In indoor switchgear an upright ladder parts plug-in units from a cable wireway. In mm: x from its face toward the units, y from the cabinet's front, z from the base.
- Shelves fit at twelve levels, z 157.4 + 165.1k. Two tabs (y 43–56, 88–113) reach 6 past the face and bear 300 N. Between them a flange hangs 18 down the face; No. 10 screw at y 72, 10 down, whose serrated head bites through the ladder's paint and earths the shelf.
- Cables cross at every level: 80 × 120 clear.
- Wireway door: latch toe reaches back to x 19 and must catch 5 behind the front, y 16.
- Unit doors latch into the front corner, 50 high, at z 235 + 165.1k.
- Rear plate: back face y 186, from x 5; screws x 15.
- Right splice cover, behind that plate: two screws at x 28, z 895 and 1,391. With the plate off, a driver needs 20 × 20 free round each at y 186.
- Ledge below: z 152.4, y 164–186. Ceiling: z 2,129, screws x −15, y 62 and 117.
- Straps, 23 high, cross the front at z 132 and 2,149 and tie the ladder to the cabinet's frame; one screw each through the ladder's face, y 34.
- 2,000 a year.

Doors in front and a plate behind both need a flange, so the ladder is a channel: 2 mm DC01, laser-cut, bent and painted, 2,041 mm long.

Each level has a window of 90 × 134 mm for cables. Its lower edge is also the shelf's seat: 300 N on 38 mm of tabs is 300 / (38 × 2) = 4 MPa. The rungs left between windows are 31 mm high, enough for the shelf's 18 mm flange and its screw.

The front flange is 25 mm wide. The door latch's toe comes back to x 19 and so catches 6 mm. Slots 50 mm high, cut across the front corner, take the unit doors' latches. At both ends the flange is cut away to let the straps pass.

The rear flange is screwed to the plate, which stays the ladder sideways. Below, the web is cut to stand on the ledge; above, a bent tab lies on the ceiling and takes its two screws.

CAD program (build123d, mm):

```python
"""Unit support. The white ladder between unit space and wireway; x = 0 is the face toward the units."""

from math import acos, tan
from build123d import *

WIDTH, DEPTH, HEIGHT = 508, 381, 2286
MID = HEIGHT / 2
FRONT_MID = MID - 2.5  # middle of the ladder and of the wireway door
WIREWAY = 152.4  # height of the top and bottom wireways
PITCH, SPACES = 165.1, 12
SILL = 5  # from a unit step up to the edges that carry its pan
LEVELS = [WIREWAY + SILL + PITCH * k for k in range(SPACES)]  # where a pan can lie
ROWS = [WIREWAY + PITCH * (k + 0.5) for k in range(SPACES)]  # where a unit can plug in
SHEET = 2
RELIEF = 3
PLAY = 0.5
PILOT_10, CLEAR_10 = 4.1, 5.5  # holes for #10-32 thread-cutting screws (type F); the pilot is the tap drill's size
JAMB_Y = 14
SEAT_Y = JAMB_Y + SHEET  # plane of the pans' lips, the straps and the unit support's flange
RAIL_Y = 186
TOP_PAN_Z = 2127
COVER_HEIGHT = 143
COVER_RISE = FRONT_MID - PLAY - COVER_HEIGHT / 2
COVER_Z = (FRONT_MID - COVER_RISE, FRONT_MID + COVER_RISE)
LIP_SCREW_RISE = 60
LIP_SCREW_Z = (COVER_Z[0] + LIP_SCREW_RISE, COVER_Z[1] - LIP_SCREW_RISE)
BAFFLE_Z = TOP_PAN_Z + SHEET
TIE_FLANGE = 22
STRAP_TONGUE = 23
STRAP_SCREW_Y = 34
LADDER_X, LADDER_FLANGE_X, LADDER_REAR_X = 388, 413, 412
LADDER_LENGTH, LADDER_EAR_Y = 2041, 46
LADDER_WINDOW_Y, LADDER_WINDOW_HEIGHT, LADDER_WINDOW_R = (28, 118), 134, 3
SILL_NOTCH_Y, SILL_NOTCH_DEPTH = (35, 40), 7
LADDER_SLOT = (5, 6, 50)  # across the corner: into the flange, into the web, high
LADDER_HOLES = [(27, -7), (30, -23), (40, -23), (150, 40), (150, 105)]  # y, and height over each level
DRIVER_ROOM = 20  # round the screws of the right splice cover
LADDER_TAB, LADDER_TAB_Y = 24, (LADDER_EAR_Y + RELIEF, 130)
LADDER_TAB_HOLES = [(LADDER_X - 15, y) for y in (62, 117)]
ACCESSORY_Z = (MID - 394, MID + 394)
STAY_LEVELS, STAY_DROP = (2, 5, 6, 7, 10), 20  # further screws stay the unit support behind these rungs
LADDER_SCREWS = [(403, z) for z in sorted([*ACCESSORY_Z, *[LEVELS[k] - STAY_DROP for k in STAY_LEVELS]])]
PAN_SCREW_Y, PAN_SCREW_DROP, PAN_SCREW_HOLE = 72, 10, 6  # every rung has the hole for the screw that holds and earths a pan
TOOTH_RISE = [PITCH * k for k in (-1.5, -0.5, 0.5, 1.5)]
SPLICE_SCREW_X, SPLICE_SCREW_RISE = 92, TOOTH_RISE[::3]


def at_x(x):
    """Sketch plane (y, z) that extrudes to the right."""
    return Plane.YZ.offset(x)


def at_y(y):
    """Sketch plane (x, z) that extrudes to the front."""
    return Plane.XZ.offset(-y)


def at_z(z):
    """Sketch plane (x, y) that extrudes upward."""
    return Plane.XY.offset(z)


def circles(plane, d, places):
    with BuildSketch(plane) as sketch:
        with Locations(*places):
            Circle(d / 2)
    return sketch.sketch


def rectangles(plane, size, places=((0, 0),), r=0):
    with BuildSketch(plane) as sketch:
        with Locations(*places):
            RectangleRounded(*size, r) if r else Rectangle(*size)
    return sketch.sketch


def spans(plane, *boxes, r=0):
    """Rectangles given by their edges: u0, u1, v0, v1."""
    with BuildSketch(plane) as sketch:
        for u0, u1, v0, v1 in boxes:
            size = abs(u1 - u0), abs(v1 - v0)
            with Locations(((u0 + u1) / 2, (v0 + v1) / 2)):
                RectangleRounded(*size, r) if r else Rectangle(*size)
    return sketch.sketch


def folded(plane, t, points, radii=None):
    """Section of a bent sheet whose middle runs through the points; inside radii are one thickness unless given."""
    points = [Vector(*p) for p in points]
    ways = [(b - a).normalized() for a, b in zip(points, points[1:])]
    lefts = [Vector(-way.Y, way.X) for way in ways]
    with BuildSketch(plane) as sketch:
        with BuildLine():
            for side in (-t / 2, t / 2):
                last = points[0] + lefts[0] * side
                for k, r in enumerate(radii or [t] * (len(points) - 2)):
                    half = acos(ways[k].dot(ways[k + 1])) / 2
                    setback = (r + t / 2) * tan(half)
                    start = points[k + 1] - ways[k] * setback + lefts[k] * side
                    crown = points[k + 1] + (ways[k + 1] - ways[k]).normalized() * setback * tan(half / 2)
                    if (start - last).length > 1e-6:
                        Line(last, start)
                    last = points[k + 1] + ways[k + 1] * setback + lefts[k + 1] * side
                    ThreePointArc(start, crown + (lefts[k] + lefts[k + 1]).normalized() * side, last)
                Line(last, points[-1] + lefts[-1] * side)
            for k in (0, -1):
                Line(points[k] - lefts[k] * t / 2, points[k] + lefts[k] * t / 2)
        make_face()
    return sketch.sketch


def cut(sketch, depth, taper=0):
    extrude(sketch, amount=depth, taper=taper, mode=Mode.SUBTRACT)


t, m = SHEET, SHEET / 2
front, rear = LADDER_FLANGE_X - LADDER_X, LADDER_REAR_X - LADDER_X
strap_room, web_top = STRAP_TONGUE / 2 + 2 * PLAY, BAFFLE_Z - 2 * t
with BuildPart() as support:
    channel = [(front, SEAT_Y + m), (m, SEAT_Y + m), (m, RAIL_Y + m), (rear, RAIL_Y + m)]
    extrude(folded(at_z(FRONT_MID), t, channel), amount=LADDER_LENGTH / 2, both=True)
    # the ends of the front flange make room for the straps
    ends = ((0, LIP_SCREW_Z[0] + strap_room), (LIP_SCREW_Z[1] - strap_room, HEIGHT))
    cut(spans(at_x(0), *[(0, SEAT_Y + 3 * t, *zs) for zs in ends]), front)
    cut(spans(at_x(0), (LADDER_EAR_Y, DEPTH, web_top, HEIGHT), (RAIL_Y - TIE_FLANGE - 2 * RELIEF, DEPTH, 0, WIREWAY)), rear)
    tab = [(m, web_top), (m, BAFFLE_Z + m), (-LADDER_TAB, BAFFLE_Z + m)]
    extrude(folded(at_y(LADDER_TAB_Y[1]), t, tab), amount=LADDER_TAB_Y[1] - LADDER_TAB_Y[0])
    # wire windows, whose sills carry the pans, and the slots in which unit doors latch
    cut(spans(at_x(0), *[(*LADDER_WINDOW_Y, z, z + LADDER_WINDOW_HEIGHT) for z in LEVELS], r=LADDER_WINDOW_R), t)
    cut(spans(at_x(0), *[(*SILL_NOTCH_Y, z - SILL_NOTCH_DEPTH, z) for z in LEVELS]), t)
    cut(rectangles(at_x(0), (2 * LADDER_SLOT[1], LADDER_SLOT[2]), [(SEAT_Y, z) for z in ROWS]), LADDER_SLOT[0])
    cut(circles(at_x(0), PILOT_10, [(y, z + dz) for z in LEVELS for y, dz in LADDER_HOLES if z + dz > WIREWAY]), t)
    cut(circles(at_x(0), CLEAR_10, [(STRAP_SCREW_Y, z) for z in LIP_SCREW_Z]), t)
    cut(circles(at_x(0), PAN_SCREW_HOLE, [(PAN_SCREW_Y, z - PAN_SCREW_DROP) for z in LEVELS]), t)
    drivers = [(WIDTH - SPLICE_SCREW_X - LADDER_X, MID + z) for z in SPLICE_SCREW_RISE]
    cut(rectangles(at_y(RAIL_Y + t), (DRIVER_ROOM, DRIVER_ROOM), drivers, RELIEF), t)
    cut(circles(at_y(RAIL_Y + t), PILOT_10, [(x - LADDER_X, z) for x, z in LADDER_SCREWS]), t)
    cut(circles(at_z(BAFFLE_Z), CLEAR_10, [(x - LADDER_X, y) for x, y in LADDER_TAB_HOLES]), t)

result = support.part
```
